A camera's lens cradle tilts on two stub shafts; this is the one that drives it. The cradle is aluminium, with a 4.5 mm wall and a reamed 10 mm hole. Measured outward from that wall, a 10 × 19 × 5 mm ball bearing occupies 1 to 6 mm, and a belt pulley with a 10 mm bore 8 to 24 mm. One of the pulley's two M4 set screws, 20.5 mm out, has to transmit up to 0.20 N m without slipping when the motor reverses. Nothing may project inside the cradle, where the lens unit sits. It runs in dry air, and 12 are needed a year.

One stepped pin does it all, turned from stainless 303. The inner end is 10.035 mm in diameter and exactly as long as the wall is thick, so it ends flush inside. That interference grips with several newton metres against the 0.20 it must carry, and needs no key or screw.

A collar of 12.8 mm, 1 mm thick, stops the pin against the cradle when it is pressed in. It also holds the bearing's inner ring at its place without touching the outer one. Beyond it a plain 10 mm journal carries bearing and pulley and ends level with the pulley's hub, at 24 mm.

On a round shaft a set screw can creep as the drive reverses. A flat is therefore milled from 16 mm outward, 4.4 mm from the axis. The screw then presses on a face, and the torque makes only about 46 N there. Both ends have 0.3 mm chamfers.

The model, in CadQuery:

```python
"""Drive trunnion."""

import cadquery as cq

LEAD_IN = 0.3
TILT_BEARING = (10, 19, 5)
SLOT_HALF = 27
ARM_BOSS_H = 3
CRADLE_HALF = 23
CRADLE_WALL = 4.5
TRUNNION_COLLAR_D = 12.8
TRUNNION_FLAT = 4.4
TRUNNION_PRESS = 0.035
TRUNNION_COLLAR_T = SLOT_HALF - ARM_BOSS_H - CRADLE_HALF
DRIVE_FLAT = 16
DRIVE_END = 24


def trunnion_blank(stub, end):
    """z = 0 is the cradle's side."""
    return (
        cq.Workplane("XY", origin=(0, 0, -stub))
        .circle((TILT_BEARING[0] + TRUNNION_PRESS) / 2)
        .extrude(stub)
        .faces(">Z")
        .workplane()
        .circle(TRUNNION_COLLAR_D / 2)
        .extrude(TRUNNION_COLLAR_T)
        .faces(">Z")
        .workplane()
        .circle(TILT_BEARING[0] / 2)
        .extrude(end - TRUNNION_COLLAR_T)
        .faces("<Z or >Z")
        .edges()
        .chamfer(LEAD_IN)
    )


drive_flat = (
    cq.Workplane("XY")
    .box(TILT_BEARING[0], TILT_BEARING[0], DRIVE_END, centered=(True, False, False))
    .translate((0, TRUNNION_FLAT, DRIVE_FLAT))
)

result = trunnion_blank(CRADLE_WALL, DRIVE_END).cut(drive_flat)
```
